- Closes the cable end of a drum motor's stationary frame. It centres the stator, carries the rotor's rear bearing and holds the rear shaft.
- Datum: stator end face, z rearward, shaft key at 180°.
- Stator: 72 mm outside, clamped by four M4 rods on a 67 mm circle at 45°, 135°, 225° and 315°, ending at z = 39.
- Rotor bearing: 26 × 8 mm from z = 20, wave washer 1.4 mm high behind it. Air gap 0.25 mm.
- Shaft: 17 mm peg from z = 32 to its shoulder at 54, key 5 × 5 × 16 mm, sunk 3 mm.
- End winding: 39.5 to 56.6 mm across, to z = 27; thermal switch to 28.5. Five leads leave rearward near 180°, at 23.5 mm radius.
- Earth: M4 × 10 screw from behind, through 1.3 mm of lug and washer.
- A shell of 77 mm bore turns outside.
- Bending: 1,000 N × 31.25 mm = 31 Nm, plus 47 N × 178 mm = 8 Nm at starting. Torque: 21 Nm.
- It runs in oil, which must reach the bearing.
- 4,000 a year.

Stator and rotor bearing must share one axis, or the 0.25 mm air gap closes on one side. Their seats are therefore bored from the open side in one chucking, and the shaft's with them.

At 4,000 a year I die-cast the part in A380. Cut from solid, most of a 75 × 57 mm billet would become swarf. Walls are near 4 mm, with 1° of draft outside and 2° inside.

The cup is 30 mm deep inside, which leaves 1.5 mm behind the thermal switch. Its 75 mm rim clears the shell by 1 mm all round. A 3 mm lip centres the stator, with an undercut for the core's sharp edge.

Four windows pass oil, and one of them the leads. They weaken the floor, so 7 mm ribs between them run from the hub towards the tie rods.

At 21 Nm the key presses on its slot with 21,000 Nmm / 9.2 mm / (11 × 2.1 mm) = 99 N/mm², which A380 bears.

The earth boss stands 1 mm above the ribs, so the lug lies flat. The screw gets 8.7 mm of thread and stops inside the floor.

The part in build123d (millimetres):

```python
"""Rear flange."""

from math import cos, radians, sin, tan
from build123d import *

SHAFT_D = 17
SHAFT_KEY = (5, 16)
SHAFT_KEY_HUB = 2.3
REGISTER_PLAY = 0.04
WALL, STOCK, DRAFT, CAST_R = 4, 0.5, 1.5, 1.2
FRAME_D = 75
TIE_CIRCLE = 67
TIE_HOLE = 4.5
TIE_BOSS_D = 7.5
CAST_HUB_D = 32
CUP_L = 34
CUP_LIP = 3
CUP_BOSS_D = 32
LIP_RELIEF = (72.4, 0.7)  # undercut for the stator's sharp edge
REAR_SEAT_Z = 20
FLANGE_HUB_L = 20
WAVE_H = 1.4
WINDOW_R, WINDOW_W, WINDOW_ARC, RIB_H, RIB_R = 23, 8, 36, 7, 27
EARTH_R, EARTH_TURN, EARTH_BOSS_D, EARTH_BOSS_H = 22, 45, 9, 8
STATOR_D = 72
ROTOR_BEARING = (10, 26, 8)  # ISO 15 6000
ON_Z = (Align.CENTER, Align.CENTER, Align.MIN)
UNDER_Z = (Align.CENTER, Align.CENTER, Align.MAX)


def section(points):
    """Half section of a round piece from (diameter, z) or (diameter, z, corner radius)."""
    with BuildSketch(Plane.XZ) as half:
        Polygon(*[(d / 2, z) for d, z, *_ in points], align=None)
        for d, z, *radius in points:
            if radius:
                fillet(half.vertices().sort_by_distance((d / 2, z, 0))[0], radius[0])
    return half.sketch.face()


def turned(points):
    with BuildPart() as piece:
        revolve(section(points), Axis.Z)
    return piece.part


def polar(r, angle):
    return r * cos(radians(angle)), r * sin(radians(angle))


def drafted(height, angle=DRAFT):
    """What a diameter loses over a drafted height."""
    return 2 * height * tan(radians(angle))


def cored(d, start, end):
    """A drafted core pin from start to end, for a bore that is machined to d."""
    mouth = d - STOCK
    return turned([(0, start), (mouth, start), (mouth - drafted(abs(end - start)), end), (0, end)])


def hub_keyway(length):
    with BuildPart() as keyway:
        Box(SHAFT_D / 2 + SHAFT_KEY_HUB, SHAFT_KEY[0], length, align=(Align.MAX, Align.CENTER, Align.MIN))
    return keyway.part


def cast_cup(seat_z):
    """A cup over one end winding, with four screw bosses and a bearing boss; z = 0 is the stator's face."""
    floor, mouth = CUP_L - WALL, -CUP_LIP - STOCK
    with BuildPart() as cup:
        revolve(section([(0, -STOCK), (STATOR_D - 2 * STOCK - 0.3, -STOCK), (STATOR_D - 2 * STOCK, mouth), (FRAME_D, mouth),
                         (FRAME_D - drafted(CUP_L - mouth, 1), CUP_L), (0, CUP_L)]), Axis.Z)
        with BuildPart(mode=Mode.SUBTRACT) as room:
            bore, less = FRAME_D - 2 * WALL + 2 * STOCK, drafted(floor + STOCK, 2)
            with Locations(Location((0, 0, -STOCK), 45)):
                Cone(bore / 2, (bore - less) / 2, floor + STOCK, align=ON_Z)
                with PolarLocations(TIE_CIRCLE / 2, 4):
                    Cone(TIE_BOSS_D / 2, (TIE_BOSS_D + less) / 2, floor + STOCK, align=ON_Z, mode=Mode.SUBTRACT)
            fillet(room.edges().filter_by(lambda e: e.bounding_box().size.Z > 1), 3)
            fillet(room.edges().group_by(Axis.Z)[-1], CAST_R)
        revolve(section([(0, seat_z - STOCK), (CUP_BOSS_D, seat_z - STOCK, 1), (CUP_BOSS_D + drafted(floor - seat_z, 3), floor, CAST_R),
                         (CUP_BOSS_D + 5, floor), (CUP_BOSS_D + 5, CUP_L), (0, CUP_L)]), Axis.Z)
    return cup.part


def cup_bore(seat_z, depth, hole):
    """What the lathe takes from a cup's open side: lip, stator register, bearing seat and the hole behind it."""
    seat = ROTOR_BEARING[1]
    return ([(STATOR_D + REGISTER_PLAY + 0.8, -CUP_LIP), (STATOR_D + REGISTER_PLAY, 0.4 - CUP_LIP), (STATOR_D + REGISTER_PLAY, 0), (2 * WINDOW_R, 0)],
            [(seat + 1, seat_z - STOCK), (seat, seat_z), (seat, seat_z + depth), (hole, seat_z + depth)])


FLANGE_BORE = cup_bore(REAR_SEAT_Z, ROTOR_BEARING[2] + WAVE_H, SHAFT_D)


def machined_cup(casting, bore, end):
    with BuildPart() as cup:
        add(casting)
        revolve(section([(0, -CUP_L), (2 * FRAME_D, -CUP_L), (2 * FRAME_D, -CUP_LIP), *bore[0], *bore[1], *end, (0, end[-1][1])]), Axis.Z, mode=Mode.SUBTRACT)
        Cylinder(LIP_RELIEF[0] / 2, LIP_RELIEF[1], align=UNDER_Z, mode=Mode.SUBTRACT)
        with PolarLocations(TIE_CIRCLE / 2, 4, 45):
            Cylinder(TIE_HOLE / 2, CUP_L + 1, align=ON_Z, mode=Mode.SUBTRACT)
    return cup.part


def cast_rear_flange():
    top, shoulder = CUP_L + FLANGE_HUB_L + STOCK, REAR_SEAT_Z + ROTOR_BEARING[2] + WAVE_H - STOCK
    with BuildPart() as casting:
        add(cast_cup(REAR_SEAT_Z))
        with BuildSketch(Plane.XY.offset(CUP_L)), PolarLocations(0, 4):  # windows for oil and leads
            SlotArc(Edge.make_circle(WINDOW_R, start_angle=-WINDOW_ARC / 2, end_angle=WINDOW_ARC / 2), WINDOW_W)
        extrude(amount=-WALL, taper=5, mode=Mode.SUBTRACT)
        with BuildSketch(Plane.XY.offset(CUP_L)):  # ribs
            with PolarLocations(RIB_R / 2 + 4, 4, 45):
                SlotOverall(RIB_R - 8, WALL)
        extrude(amount=RIB_H, taper=2 * DRAFT)
        revolve(section([(0, CUP_L), (CAST_HUB_D + 2 * CAST_R, CUP_L), (CAST_HUB_D, CUP_L + CAST_R),
                         (CAST_HUB_D - drafted(FLANGE_HUB_L), top), (0, top)]), Axis.Z)
        with Locations((*polar(EARTH_R, EARTH_TURN), CUP_L)):
            Cone(EARTH_BOSS_D / 2 + 0.4, EARTH_BOSS_D / 2, EARTH_BOSS_H, align=ON_Z)
        add([cored(ROTOR_BEARING[1], REAR_SEAT_Z - STOCK, shoulder), *[cored(SHAFT_D, end, CUP_L + RIB_H) for end in (shoulder, top)]], mode=Mode.SUBTRACT)
    return casting.part


end = CUP_L + FLANGE_HUB_L
with BuildPart() as flange:
    add(machined_cup(cast_rear_flange(), FLANGE_BORE, [(SHAFT_D, end - 0.5), (SHAFT_D + 1, end), (FRAME_D, end), (FRAME_D, end + 1)]))
    add(hub_keyway(end), mode=Mode.SUBTRACT)
    with Locations((*polar(EARTH_R, EARTH_TURN), CUP_L + EARTH_BOSS_H)):
        Cylinder(4 / 2, EARTH_BOSS_H + WALL, align=UNDER_Z, mode=Mode.SUBTRACT)  # M4

result = flange.part
```
